- Main beam under one guide rail, in the left 4 m section of a robot track's bed. 40 a year.
- Datum: the beam's centre, x along it.
- End flanges are 20 thick, their outer faces at x = ±2,000.
- The rail's seat bar, 148 wide, lies 100 above the datum. Foot plates sit 100 below it, at x = ±500 and ±1,500, on jacks 145 outside it. Crosspieces butt against the inner side, 75 from the datum.
- Cable tray arms are held by M8 screws on the outer side, also 75 out and 25 above the datum, at x = −1,020, −920, −50, 50, 950, 1,050 and 1,950.
- Worst load: 73 kN down on the rail, whose line is 50 inside the datum, midway between two feet. Each M8 may pull 9 kN when somebody steps on the tray's outer rim.
- Indoors, with grinding dust.

The neighbours fix the outline at 150 × 200, so the wall is what's left to choose. A closed section suits it, because the feet stand outside the beam and twist it.

With an 8 mm wall the section modulus is about 288,000 mm³. The 73 kN at the middle of a 1 m span give 18.3 kN m, or 63 N/mm², which S235 carries easily. The same wall gives the M8 screws 8 mm of thread: 9 kN over roughly 160 mm² is 56 N/mm² in shear. No inserts or nuts are needed deep inside the tube.

It's standard rectangular tube, sawn square to 3,960 to fit between the two flanges, and welded to its neighbours. The seven threads go through the outer wall only. They are tapped after welding, so the heat can't shift them against the tray arms.

The part in CadQuery (millimetres):

```python
"""Left beam."""

import cadquery as cq

SECTION, SECTIONS = 4000, 3
LENGTH = SECTION * SECTIONS
BEAM_W = 150
BEAM_H = 200
BEAM_WALL = 8
BEAM_Z = 45
PLATE = 20
FOOT_PITCH = 1000
TRAY_Z = 190
TRAY_X = 980
ARM_XS = [TRAY_X + 50, *range(2 * FOOT_PITCH, LENGTH, FOOT_PITCH), LENGTH - 90]
ARM_H = 40
ARM_SCREW_PITCH = 100
ARM_Z = TRAY_Z - ARM_H / 2
GROMMET_X = 7300


def beam_holes(section):
    """Where the tray arms and the earth lead are screwed to the near beam of a section, from its middle."""
    places = sorted([GROMMET_X, *[x + side * ARM_SCREW_PITCH / 2 for x in ARM_XS for side in (-1, 1)]])
    return [x % SECTION - SECTION / 2 for x in places if x // SECTION == section]


def hollow_section(length, w, h, wall):
    outer = cq.Workplane("XY").box(length, w, h).edges("|X").fillet(2 * wall)
    inner = cq.Workplane("XY").box(length, w - 2 * wall, h - 2 * wall).edges("|X").fillet(wall)
    return outer.cut(inner)


holes = beam_holes(0)

beam = (
    hollow_section(SECTION - 2 * PLATE, BEAM_W, BEAM_H, BEAM_WALL)
    .copyWorkplane(cq.Workplane("XZ", origin=(0, -BEAM_W / 2, 0)))
    .pushPoints([(x, ARM_Z - BEAM_Z - BEAM_H / 2) for x in holes])
    .hole(8, 2 * BEAM_WALL)
)

result = beam
```
